- Job: closes the roof between an air conditioner's fairing and the side cover, over a quarter of the bus.
- Datum: centre of the bus; x across, y along, z above the road.
- The fairing's side line is x = 739 and turns in with a 250 radius about (489, 1025). That line is its foot, at z = 2398; the face leans in by 0.06 per mm of height, so by about 3 at the roof. As far as y = 950 the face is sunk a further 26.
- The side cover's edge is at x = 776, the end roof's edge at y = 1271. An opposite-handed strip starts at y = -2. All three are ASA too, and the end roof is about 1,200 long.
- Under the end roof a steel wall stands across the bus, its near face at y = 1300 and its top 13 below the roof's surface.
- The roof's surface to be continued: z = 2454 at x = 739 and 2441 at x = 772 near mid-length, about 10 lower at y = 1268.
- An elastic adhesive bead, 22 wide, lies under the seam with the side cover, centred on x = 774.
- Nobody stands on it. Sun and rain.
- 400 of this hand a year.

Most of this piece is only 31 mm wide, from x = 741, 2 mm outside the fairing's side line, to a 4 mm seam at the side cover. At its end it spreads round the fairing's corner to x = 577, about 195 mm. I follow the corner with the inner edge, on a 252 radius. As the fairing leans in and rounds off, the gap there widens from 5 mm to about 10 at the tip. Where the corner starts, the squarely cut edge slants in by 4.5 x sin 22° = 1.7 mm toward its underside. An edge right on the fairing's line would leave only 1.2 mm there. The fairing's half width grows by 739 x 80e-6 x 30 = 1.8 mm in the sun, so the two would touch. With the edge 2 mm further out the gap is 3.2 mm, of which 1.4 stay open. Along the fairing's sunk face a slot of about 31 mm stays open.

It is vacuum-formed from 4.5 mm ASA, then trimmed on the router and painted, which gives it the thickness and finish of a formed roof skin. The narrow run slopes by about 22°. I lay it level on the tool and pull square to it, so the sheet is drawn evenly and the router meets the long edges squarely.

The strip runs from y = 2 to 1266. Those 1,264 mm grow by 1,264 x 80e-6 x 30 = 3.0 mm in the sun, half at each end, and the seams there are 4 and 5 mm. The neighbours grow toward it as well. The other strip adds the same 1.5 mm, which closes 3.0 of the 4. The end roof adds 1,200 x 80e-6 x 30 / 2 = 1.4 mm, which closes 2.9 of the 5. A seam of 3 mm would leave nothing for fitting; this one leaves 2.1. A tip that reached on to x = 567 would be only 1266 - (1025 + 252 x sin 72°) = 1.3 mm wide, and it would break on the router. So the tip ends at x = 577, where it is 5 mm wide.

Only the outer 9 mm or so lie on the bead. That holds the narrow run, which carries nothing but weather, but it isn't a step. It doesn't hold the wide end, whose tip stands 763 - 577 = 186 mm inside the bead. The 9 mm give the bead a lever of only 6, so a sponge that presses on the tip with 20 N would pull at it with 20 x 186 / 6 = 620 N, and a gust would make the end flap. So I ask the designer of the steel wall under the end roof for a shelf of 2 mm sheet steel, from x = 640 to 740 and out to y = 1245, which slopes with the wall's top edge. The wall doesn't have it yet, and no strip may be fitted before it does. A 20 mm wide elastic bead on the shelf then carries the strip's end. Only 640 - 577 = 63 mm of the tip stay free, and the 100 mm of this bead give it a lever of 67, so the sponge pulls at it with 20 x 63 / 67 = 19 N.

The model is in build123d. The shelf belongs to the steel wall, and isn't in it.

```python
"""Roof strip, as it lies on its tool. The origin is the centre of the bus on the road, but the axes are turned 22.5 degrees about y: x runs down the roof's slope, and z is the pull."""

import math
from bisect import bisect
from functools import cache
from itertools import accumulate
from build123d import *

AXLE_Y = 1875
HUB_Z = 357
ARCH_R = 432
SKIN = 4.5
GAP = 4
END_JOINT = 5  # strip and end roof close 2.9 of it in the sun
FLANK_X = 922
FLARE, FLARE_R = 58, (450, 610, 670)  # radius of the lip, and of the foot beside and above the wheel
END_ROWS = [  # height, half length, sweep-back at SWEEP_X, corner radius
    (100, 2771, 113, 170), (340, 2772, 113, 170), (500, 2772, 113, 155), (610, 2770, 113, 142), (680, 2751, 115, 135),
    (765, 2712, 118, 128), (876, 2671, 120, 120), (992, 2652, 120, 112), (1210, 2632, 119, 100), (1600, 2586, 108, 90),
    (2000, 2514, 84, 90), (2200, 2474, 72, 76), (2300, 2453, 68, 56), (2700, 2370, 60, 56)]
SWEEP_X = 700
ROOF_Z, ROOF_DROP, ROOF_END, ROOF_CROWN, BROW_R = 2536, 230, 2400, 96, 140
SEAM_X = 774  # between roof or screen and the side covers
HUMP_X = 739
HUMP_Y = 1275
HUMP_CORNER = 250
HUMP_ROOM = 2  # from the fairing's line to the inner edge, as the fairing grows by 1.8 in the sun
ROOF_START = HUMP_Y - 4


def faired(*runs):
    """A face bounded by runs of points: a spline through each run, and straight lines between them."""
    edges = []
    for run, following in zip(runs, runs[1:] + runs[:1]):
        edges += [Edge.make_spline([Vector(p) for p in run])] if len(run) > 1 else []
        edges.append(Edge.make_line(run[-1], following[0]))
    face = Face(Wire(edges))
    return face if face.normal_at().Z > 0 else -face


def steps(first, last, count):
    return [first + (last - first) * k / count for k in range(count + 1)]


def polar(radius, degrees, centre=(0, 0)):
    return centre[0] + radius * math.cos(math.radians(degrees)), centre[1] + radius * math.sin(math.radians(degrees))


def ease(t):
    t = min(max(t, 0), 1)
    return t * t * (3 - 2 * t)


def read_off(rows, at):
    """The values of a table between its rows, on a smooth curve that doesn't overshoot them."""
    at = min(max(at, rows[0][0]), rows[-1][0])
    k = min(bisect(rows, (at, math.inf)), len(rows) - 1) - 1
    before, a, b, after = rows[max(k - 1, 0)], rows[k], rows[k + 1], rows[min(k + 2, len(rows) - 1)]
    span = b[0] - a[0]
    t, values = (at - a[0]) / span, []
    for i in range(1, len(a)):
        rate = (b[i] - a[i]) / span
        near = [(q[i] - p[i]) / (q[0] - p[0]) if p is not q else rate for p, q in ((before, a), (b, after))]
        start, end = (2 * r * rate / (r + rate) if r * rate > 0 else 0 for r in near)
        values.append(a[i] + (b[i] - a[i]) * t * t * (3 - 2 * t) + span * t * (1 - t) * ((1 - t) * start - t * end))
    return values


def blend(a, b, radius):
    """The distance from two faces whose common edge is rounded."""
    return math.hypot(max(a + radius, 0), max(b + radius, 0)) + min(max(a, b) + radius, 0) - radius


@cache
def end_row(z):
    return read_off(END_ROWS, z)


def outside(x, y, z):
    """How far a point lies outside the body: flank with its flare, swept end and crowned roof, rounded into each other."""
    x, y = abs(x), abs(y)
    reach, sweep, radius = end_row(z)
    from_hub = math.hypot(y - AXLE_Y, max(z - HUB_Z, 0))
    foot = FLARE_R[1] + (FLARE_R[2] - FLARE_R[1]) * ease((z - HUB_Z) / ARCH_R)
    flank = x - FLANK_X - FLARE * ease((foot - from_hub) / (foot - FLARE_R[0]))
    end = y - reach + sweep * ((x / SWEEP_X) ** 2 + (x / SWEEP_X) ** 4) / 2
    roof = z - ROOF_Z + ROOF_DROP * (y / ROOF_END) ** 5 + ROOF_CROWN * (x / SEAM_X) ** 3.5
    return blend(flank, blend(end, roof, BROW_R), radius)


def on_skin(start, way, shape=outside):
    """Where a line from inside a shape leaves it, and the normal there."""
    way, run = [w / math.hypot(*way) for w in way], 0
    for _ in range(300):
        point = [s + w * run for s, w in zip(start, way)]
        miss = shape(*point)
        if abs(miss) < 1e-4:
            break
        run -= 0.7 * miss

    def rise(k, step):
        return shape(*(p + step * (i == k) for i, p in enumerate(point)))
    return Vector(point), Vector([rise(k, 0.1) - rise(k, -0.1) for k in range(3)]).normalized()


def on_roof(x, y):
    return on_skin((x, y, 2000), (0, 0, 1))


def seen(plane, spot):
    """A spot of the skin, seen along a plane's normal."""
    return spot[0].dot(plane.x_dir), spot[0].dot(plane.y_dir)


def sunk(line, depth):
    return [spot - normal * depth for spot, normal in line]


def spline_chain(points, knots, span=5):
    """Splines of a few spans each, which run smoothly into one another."""
    gaps = [b - a for a, b in zip(knots, knots[1:])]
    chords = [(b - a) / gap for a, b, gap in zip(points, points[1:], gaps)]
    ways = [chords[0], *((a * after + b * before) / (before + after) for a, b, before, after in zip(chords, chords[1:], gaps, gaps[1:])), chords[-1]]
    ways[0], ways[-1] = chords[0] * 2 - ways[1], chords[-1] * 2 - ways[-2]
    breaks = [0, *range(span, len(gaps) - 1, span), len(gaps)]
    return [Edge.make_spline(points[a:b + 1], [ways[a], ways[b]], parameters=knots[a:b + 1], scale=False) for a, b in zip(breaks, breaks[1:])]


def surface(plane, sections, depth):
    """The faces and the rim of a loft through sections of the skin, so deep under it."""
    rows = [[Vector(p.dot(plane.x_dir), p.dot(plane.y_dir), p.dot(plane.z_dir)) for p in sunk(row, depth)] for row in sections]
    knots = [0, *accumulate(sum((row[i + 1] - row[i]).length for row in rows) / len(rows) for i in range(len(rows[0]) - 1))]
    chains = [spline_chain(row, knots) for row in rows]
    top = [Face.make_surface_from_curves(a, b) for first, second in zip(chains, chains[1:]) for a, b in zip(first, second)]
    return top, [*chains[0], *chains[-1], *(Edge.make_line(a[end], b[end]) for a, b in zip(rows, rows[1:]) for end in (0, -1))]


def lofted(plane, sections, wall):
    """All that lies under such a surface, a wall's depth in; or, for a pair of depths, all that lies between them."""
    if isinstance(wall, tuple):
        (outer, outer_rim), (inner, inner_rim) = (surface(plane, sections, depth) for depth in wall)
        return Solid(Shell([*outer, *inner, *map(Face.make_surface_from_curves, outer_rim, inner_rim)]))
    (top, rim), down = surface(plane, sections, wall), Vector(0, 0, -700)
    return Solid(Shell([*top, *(Face.extrude(edge, down) for edge in rim), *(Pos(down) * face for face in top)]))


def lofted_panel(form, trim, floor, wall=SKIN, under=0):
    """A panel whose form is a plain loft, without recesses cut into it."""
    with BuildPart() as part:
        extrude(Pos(0, 0, floor) * trim, amount=600, dir=(0, 0, 1))
        add(form((under, wall)), mode=Mode.INTERSECT, clean=False)
    return part.part


STRIP_FLAT = (HUMP_X - 14, SEAM_X + 20)
STRIP = Plane((0, 0, 0), on_roof(STRIP_FLAT[1], 0)[0] - on_roof(STRIP_FLAT[0], 0)[0], y_dir=(0, 1, 0))


@cache
def strip_form(wall):
    return lofted(STRIP, [[on_roof(x, y) for y in steps(-40, ROOF_START + 40, 12)] for x in [*steps(510, 700, 10), *STRIP_FLAT]], wall)


def strip_trim():
    outer, end, centre = SEAM_X - GAP / 2, ROOF_START - END_JOINT, (HUMP_X - HUMP_CORNER, HUMP_Y - HUMP_CORNER)
    corner = [polar(HUMP_CORNER + HUMP_ROOM, a, centre) for a in steps(69.5, 0, 8)]  # the tip ends where it is 5 wide
    runs = [[(outer, y) for y in steps(GAP / 2, end, 4)], [(corner[0][0], end)], corner, [(HUMP_X + HUMP_ROOM, GAP / 2)]]
    return faired(*([seen(STRIP, on_roof(*at)) for at in run] for run in runs))


@cache
def make_roof_strip():
    return lofted_panel(strip_form, strip_trim(), 2185)


result = make_roof_strip()
```
